The digging arm swings on an upright 40 mm pin held in a welded post. This piece is the foot of that post: it holds the pin's lower end and joins the post to the 8 mm deck.

Datum: the pin's axis at the deck's top face. The post's two upright plates, 15 thick with outer faces 70 apart, stand on the foot from 72 to 248 mm behind the axis. The pin's upper lug is 225 above the foot. A bronze flange of 64 diameter turns just over the foot, round the pin.

When the machine is about to tip, the arm puts 8 kN m on the pin, so about 36 kN sideways at each end. The two pin bores must line up after welding, and the post is bored as a unit before it goes on the deck, so it needs a way to be held down. Sixty a year.

Both the pin's side load and the overturning moment end in this plate, so it is 20 mm S355. Round the pin it has a radius of 40. That leaves 20 mm of steel beside the bore, 800 mm² in all, for 36 kN: 45 MPa. It also reaches 8 past the bronze flange.

The plate runs back to 260 behind the pin. That is 12 beyond the post's plates, enough for a fillet weld, and it gives the moment a long base: 8 kN m over roughly 0.25 m is 32 kN at the rear weld, spread over 210 mm of width. On a short foot the thin deck would take that in one place.

The outline is laser-cut and tumbled. The pin's bore is finished only when the post is welded, since welding would move it. Four 9 mm holes screw the post to the boring fixture.

CAD program (build123d, mm):

```python
"""Swing foot. The pin's axis is x = y = 0 and y runs to the rear; z = 0 is the plate's mid-thickness, 10 above the deck's top face."""

import math
from build123d import *

KING_D = 40
KING_LUG_T = 20


def eye(centre, radius):
    """A corner of an outline that wraps a circle."""
    return (*centre, 0, radius)


def outline(corners, closed=True):
    """Lines and tangent arcs through corners (x, y), (x, y, fillet) and eyes, anticlockwise."""
    nodes = [(Vector(c[0], c[1]), *(*c[2:], 0, 0)[:2]) for c in corners]
    runs = []
    for (a, _, ra), (b, _, rb) in zip(nodes, nodes[1:] + nodes[:closed]):
        way = (b - a).normalized().rotate(Axis.Z, math.degrees(math.asin((ra - rb) / (b - a).length)))
        out = Vector(way.Y, -way.X)
        runs.append([a + out * ra, b + out * rb, way])
    arcs = {}
    for k in range(not closed, len(runs)):
        (point, fillet_r, wrap), before, after = nodes[k], runs[k - 1], runs[k]
        if fillet_r:
            back = fillet_r * math.tan(math.radians(before[2].get_angle(after[2])) / 2)
            before[1], after[0] = point - before[2] * back, point + after[2] * back
        if fillet_r or wrap:
            arcs[k] = [Edge.make_tangent_arc(before[1], before[2], after[0])]
    return [edge for k, run in enumerate(runs) for edge in arcs.get(k, []) + [Edge.make_line(run[0], run[1])]]


def profile(*corners):
    return Face(Wire(outline(corners)))


def upward(face):
    return face if face.normal_at().Z > 0 else -face


def holes(diameter, *centres):
    return [Face(Wire.make_circle(diameter / 2)).moved(Location(c)) for c in centres]


def plate(shape, thickness, *cutouts):
    """A sketch with its cut-outs, extruded evenly about z = 0."""
    with BuildPart() as part:
        with BuildSketch():
            add(shape)
            for cutout in cutouts:
                add(upward(cutout), mode=Mode.SUBTRACT)
        extrude(amount=thickness / 2, both=True)
    return part.part


FIXTURE_HOLES = (-85, 60), (62, 60), (-85, 220), (62, 220)

corners = (-120, 260, 15), (-120, 10, 15), (-52, 10, 10), eye((0, 0), 40), (52, 10, 10), (90, 10, 15), (90, 260, 15)

result = plate(profile(*corners), KING_LUG_T, *holes(KING_D, (0, 0)), *holes(9, *FIXTURE_HOLES))
```
